- Shaft of a robot joint's motor, inside a dry, sealed housing.
- Datum z = 0: the reducer's mounting face, plus toward the reducer.
- Two bearings, 25 mm bore and 7 mm wide, at z −9 to −2 and −57 to −50. The rear one is fixed; the front one floats on a spring.
- Rotor: 29.04 mm bore, bonded, z −46 to −13.
- Reducer input, z 3 to 20, and brake disc, z −63 to −59.5: 24.04 mm bores with a flat 11.42 mm from the axis.
- Encoder magnet: 24.04 mm bore, bonded, z −88 to −80.
- A 19 mm cable tube passes right through and turns at another speed.
- Torque 5.6 N m at peak; up to 3,625 rpm.
- 48 a year.

Cables must pass through the middle, so the shaft is a thin sleeve. A 20 mm bore leaves 0.5 mm all round the cable tube. It is turned from C45: the housing is dry, so stainless would add cost for nothing.

The ends are 24 mm, so the bearings slide over them freely before they reach their 25.008 mm press seats. The 29 mm rotor seat between gives both bearings a shoulder. A 33 mm collar stops the rotor at z = −13, so bonding needs no gauge.

Flats 0.6 mm deep carry torque to reducer and brake and leave 1.4 mm of wall. Keyways would cut through. The round section sees 5,600 × 12 / 16,864 = 4 MPa.

The rear end stops at z = −86, which gives the magnet 6 mm to hold on.

The model, in build123d:

```python
"""Large motor shaft."""

from dataclasses import dataclass
from build123d import *

MAGNET_GAP = 1   # an encoder's ring runs this far clear of the brake's back and of the board's edge


@dataclass(frozen=True)
class Drive:
    """One size of joint cartridge. z = 0 is the back of the reducer's flange and the output points to +z"""
    name: str
    flange: tuple      # diameter, thickness
    case: float
    length: float
    ring: tuple        # flange screws: size, length, count, circle
    output: float
    bolts: tuple       # output screws: size, length, count, circle
    wave: tuple        # wave generator: diameter, top
    can: tuple         # diameter, length
    stator: tuple      # outside, bore
    bearing: tuple     # bore, outside, width, inner ring's outside
    shaft: tuple       # rotor seat, bore, front end
    brake: float
    ties: tuple        # size, length, count, circle
    tube: float
    spigot: float
    magnet: tuple      # the encoder's ring: outside, length
    lift: float        # of the encoder's board over the brake's back

    wall = property(lambda s: s.bearing[2] + (2 if s.tube else 1))
    stub = property(lambda s: s.bearing[0] - 1)
    flat = property(lambda s: s.stub / 2 - 0.6)
    brake_z = property(lambda s: -s.can[1] - s.wall)
    back = property(lambda s: s.brake_z - s.brake)
    magnet_z = property(lambda s: s.back - MAGNET_GAP - s.magnet[1])
    board_z = property(lambda s: s.back - s.lift)
    board_r = property(lambda s: s.magnet[0] / 2 + MAGNET_GAP)
    seal = property(lambda s: s.flange[0] + 6)


LARGE = Drive("Large", (138, 10), 113, 44, (6, 20, 8, 125), 80, (8, 25, 6, 56), (72, 20), (106, 50), (85, 52), (25, 37, 7, 28.8), (29, 20, 20), 20, (4, 90, 4, 96), 19, 76, (36, 8), 4)


def top(z):
    return Plane.XY.offset(z)


def outline(points, plane=Plane.XY):
    """A face through corners (u, v); a third size rounds that corner."""
    with BuildSketch(plane) as sketch:
        with BuildLine():
            Polyline(*[p[:2] for p in points], close=True)
        make_face()
        for u, v, radius in [p for p in points if len(p) > 2]:
            fillet(sketch.vertices().sort_by_distance((u, v, 0))[0], radius)
    return sketch.sketch


def rounded(w, h, r, plane=Plane.XY, at=(0, 0), turn=0):
    with BuildSketch(plane) as sketch:
        with Locations(at):
            RectangleRounded(w, h, r, rotation=turn) if r else Rectangle(w, h, rotation=turn)
    return sketch.sketch


def turned(*points, mode=Mode.ADD):
    """Revolves corners (diameter, z) about Z; a third size chamfers that corner."""
    corners = []
    for k, (d, z, *edge) in enumerate(points):
        here = Vector(d / 2, z)
        near = [Vector(p[0] / 2, p[1]) for p in (points[k - 1], points[(k + 1) % len(points)])]
        corners += [here + (p - here).normalized() * edge[0] for p in near] if edge else [here]
    revolve(outline([(c.X, c.Y) for c in corners], Plane.XZ), Axis.Z, mode=mode)


s = LARGE

(seat, bore, front), journal, width = s.shaft, s.bearing[0] + 0.008, s.bearing[2]
rear, collar = s.back - 7, -s.wall - 2
with BuildPart() as shaft:
    turned((bore, front), (s.stub, front, 0.3), (s.stub, width - s.wall), (journal, width - s.wall, 0.3), (journal, -s.wall), (seat, -s.wall), (seat, collar),
           (seat + 4, collar), (seat + 4, collar - 2), (seat, collar - 2), (seat, -s.can[1], 0.3), (journal, -s.can[1]), (journal, -s.can[1] - width, 0.3),
           (s.stub, -s.can[1] - width), (s.stub, rear, 0.3), (bore, rear))
    for z0, z1 in ((3, front), (rear, s.brake_z)):
        extrude(rounded(s.stub, 2, 0, top(z0), (0, s.flat + 1)), z1 - z0, mode=Mode.SUBTRACT)

result = shaft.part
```
